Design the lower half of a tube clamp for a drone's tank cradle. The tube is 16 mm in diameter. The upper half is a fixed aluminium block, 35 mm wide and 14 mm long along the tube, and its lower face is 0.3 mm above the tube's axis. It has two M3 threads, 7.7 mm deep, midway along its length and 13 mm to each side of the axis. We stock M3 × 16 cap screws for this.

The full tank rests on two such tubes with a clamp at each end, so your half carries a quarter of it: 150 N downward at a 10 g landing. The tube must not slide or turn. Crews take it off from below to remove the tank. The place is wet with spray. 400 a year.

The tank's weight hangs on this half, so it is a small beam between two screws. I mill it from 6061-T6, 35 × 14 mm to match the block above, and anodise it.

It reaches 14 mm below the axis, which leaves 6 mm under the tube. For the landing alone 3 mm would do: at worst 75 N a screw at 13 mm bends that section by 0.98 N·m; over 14 × 3² / 6 = 21 mm³ this is 46 MPa. Tightening the screws bends it far more. By the same sum 3 mm yields, at about 240 MPa, under 390 N a screw, and an M3 gives that at some 0.23 N·m, a quarter of its usual torque. At 6 mm the section has 14 × 6² / 6 = 84 mm³. Set to 0.5 N·m, about 830 N a screw, the screws bend it to 130 MPa.

On the lower face, the heads would leave a 16 mm screw only 1.7 mm of the block's thread. I sink them 3 mm deep in 6 mm recesses. They thus seat 11 mm below the axis, and the screw enters the thread by 4.7 mm, about one and a half diameters.

The half bore has a radius of 8 mm, and the upper face stops 0.3 mm short of the axis. The two halves thus stay 0.6 mm apart, and all the screws' pull goes into gripping the tube. The 3.4 mm holes run straight through, so the screws are reached from below.

CAD program (CadQuery, mm):

```python
"""Rail cap. The origin is on the tube's axis, at one end face; Y is up and Z runs along the tube."""

import cadquery as cq

CLEAR = {2.5: 2.9, 3: 3.4, 4: 4.5, 5: 5.5}  # clearance holes, ISO 273
SIDES = (-1, 1)
RAIL_D = 16
BLOCK_T = 14
SADDLE_W = 35
RAIL_CAP_H = 14
HEAD_D, HEAD_SINK = 6, 3  # recesses for the heads of the M3 cap screws
RAIL_BOLT_X = 13
CLAMP_GAP = 0.3

cap = (
    cq.Workplane("XY")
    .center(0, -(RAIL_CAP_H + CLAMP_GAP) / 2)
    .rect(SADDLE_W, RAIL_CAP_H - CLAMP_GAP)
    .extrude(BLOCK_T)
    .edges("|Z")
    .fillet(1)
    .cut(cq.Workplane("XY").circle(RAIL_D / 2).extrude(BLOCK_T))
    .copyWorkplane(cq.Workplane("XZ", origin=(0, -RAIL_CAP_H, 0)))
    .pushPoints([(s * RAIL_BOLT_X, BLOCK_T / 2) for s in SIDES])
    .cboreHole(CLEAR[3], HEAD_D, HEAD_SINK)
)

result = cap
```
